Cartons of up to 50 kg in all ride on this top shelf of a robot's steel rack. From the middle of its upper face, four 25 mm square posts stand at 305 mm lengthwise and 167 mm sideways, and pass the shelf's corners. Steel tubes, 15 mm square, support it from below: two lengthwise at 165 mm either side, two crosswise at 100 mm fore and aft. They should not show from the side. An optional screen mast is steadied by a bracket 278 mm ahead of the middle; it needs a 30 mm square opening and four 7 mm holes, 16 mm apart lengthwise and 66 mm crosswise. People load it by hand, so no edge may cut. 300 a year.

The tubes carry the load, so the sheet only has to span between them. 490 N spread over the shelf is 2.2 kPa. The widest bay is the 213 mm from a cross tube to the shelf's end, where 1.2 mm steel sees about 53 MPa. DC01 folds and welds well, and laser and brake need no tool of their own at 300 a year.

The shelf measures 627 x 351 mm, and its corners are left out so that the posts pass. Between the posts all four edges are folded down 22 mm, which stiffens them and hides the 15 mm tubes. The folds lie 4 mm inside the posts' outer faces, so the posts take the knocks.

Opening and holes for the mast are cut with the blank. The edges of outline and opening are broken by 0.2 mm for the hands. The sheet beside the posts is where I expect the highest stress, so the welded rack needs a load test.

The model, in CadQuery:

```python
"""Upper shelf."""

import cadquery as cq

EDGE_BREAK = 0.2  # on cut edges that a hand meets, where the piece is not tumbled
RACK_X = 305
RACK_Y = 167
POST = 25
SHELF_T = 1.2
SHELF_EDGE = 22
SHELF_IN = 4
SHELF_X, SHELF_Y = RACK_X + POST / 2 - SHELF_IN, RACK_Y + POST / 2 - SHELF_IN
PLATE_X = -278
PLATE_OPENING = 30
PLATE_HOLES = (16, 66)
PLATE_HOLE = 7


def folded(plane, out, half, thickness, radius):
    """A sheet with its top at z = 0 and two edges folded down, with that inside radius."""
    outer = radius + thickness
    return (
        cq.Workplane(plane)
        .moveTo(-out, -SHELF_EDGE)
        .lineTo(-out, -outer)
        .tangentArcPoint((outer, outer))
        .lineTo(out - outer, 0)
        .tangentArcPoint((outer, -outer))
        .lineTo(out, -SHELF_EDGE)
        .lineTo(out - thickness, -SHELF_EDGE)
        .lineTo(out - thickness, -outer)
        .tangentArcPoint((-radius, radius))
        .lineTo(-out + outer, -thickness)
        .tangentArcPoint((-radius, -radius))
        .lineTo(-out + thickness, -SHELF_EDGE)
        .close()
        .extrude(half, both=True)
    )


def is_sharp(edge):
    """True for the edges of outline and cut-outs, not for those across the sheet or along a bend."""
    if abs(edge.Length() - SHELF_T) < 0.01:
        return False
    along_fold = edge.Length() > 2 * (RACK_Y - POST / 2) - 1
    return not along_fold or edge.Center().z < -SHELF_EDGE + 0.01


def make_lower_shelf():
    """Its top is z = 0; four edges are folded down between the posts."""
    front_rear = folded("YZ", SHELF_Y, RACK_X - POST / 2, SHELF_T, SHELF_T)
    left_right = folded("XZ", SHELF_X, RACK_Y - POST / 2, SHELF_T, SHELF_T)
    return front_rear.union(left_right)


# The opening and the four holes for a mast's bracket
mast = cq.Workplane("XY", origin=(PLATE_X, 0, 0))
opening = mast.rect(PLATE_OPENING, PLATE_OPENING).extrude(-SHELF_T).edges("|Z").fillet(1)
holes = mast.rarray(*PLATE_HOLES, 2, 2).circle(PLATE_HOLE / 2).extrude(-SHELF_T)

# Round holes stay square, for screws
result = (
    make_lower_shelf()
    .cut(opening)
    .edges()
    .filter(is_sharp)
    .chamfer(EDGE_BREAK)
    .cut(holes)
)
```
